At the top of a car damper, a spherical bearing sits on the piston rod. We need a piece for each side of its ball, to centre the ball on the rod and carry the clamp; 2,400 a year. Measure from the ball's centre.

The ball is 16 wide, bored 20 with a 0.3 mm chamfer at each end, with end faces 24.2 across. The rod is 12 in diameter. Above, a nut with a 22 mm flange clamps the stack with 19 kN. Below, the stack stands on the flat floor of an aluminium spring seat. Full bump adds 10 kN.

The bearing's outer ring sits in a hub that tilts 8° each way. The hub is 44 across, with a 0.5 mm broken edge, and ends 10.6 below the centre. It mustn't touch the seat's floor. On that side a retaining ring, 30.5 in bore, lies 7.4 from the centre.

The same piece serves both sides: a sleeve inside the ball and a flange outside it.

The flange's height comes from the tilt. At 8° the hub's edge reaches 10.6 cos 8° + 21.5 sin 8° = 13.5 mm below the centre. Half the ball and a 6 mm flange put the seat's floor at 14, which leaves 0.5.

The flange is 24 mm across, just inside the ball's end face, and passes the tilted retaining ring with 2 mm to spare. Clamp and full bump together press it on the ball with up to 29,000/119 = 244 MPa, so I choose C45 steel, turned and zinc plated. On the aluminium seat the wider end brings this down to about 97 MPa.

The sleeve is 19.95 mm in diameter and slides into the ball. At 7.5 mm long, two sleeves leave a 1 mm gap in the middle, so the clamp passes through the ball and not through the sleeves. The bore is 12.1.

The part in CadQuery (millimetres):

```python
"""Bearing spacer. z = 0 is the flange's face on the ball, 8 mm from the ball's centre; z points away from the ball."""

import cadquery as cq

EDGE = 0.5  # broken edge
SLIP = 0.1  # play of a slip fit
PIVOT_BORE = 20
SPACER_D, SPACER_H, SLEEVE_H = 24, 6, 7.5
TOP_D = 12

bore, sleeve = TOP_D + SLIP, PIVOT_BORE - SLIP / 2
spacer = (
    cq.Workplane("XY")
    .circle(SPACER_D / 2)
    .extrude(SPACER_H)
    .faces(">Z")
    .edges()
    .chamfer(EDGE)
    .faces("<Z")
    .workplane()
    .circle(sleeve / 2)
    .extrude(SLEEVE_H)
    .faces("<Z")
    .edges()
    .chamfer(EDGE)
    .faces(">Z")
    .workplane()
    .hole(bore)
)

result = spacer
```
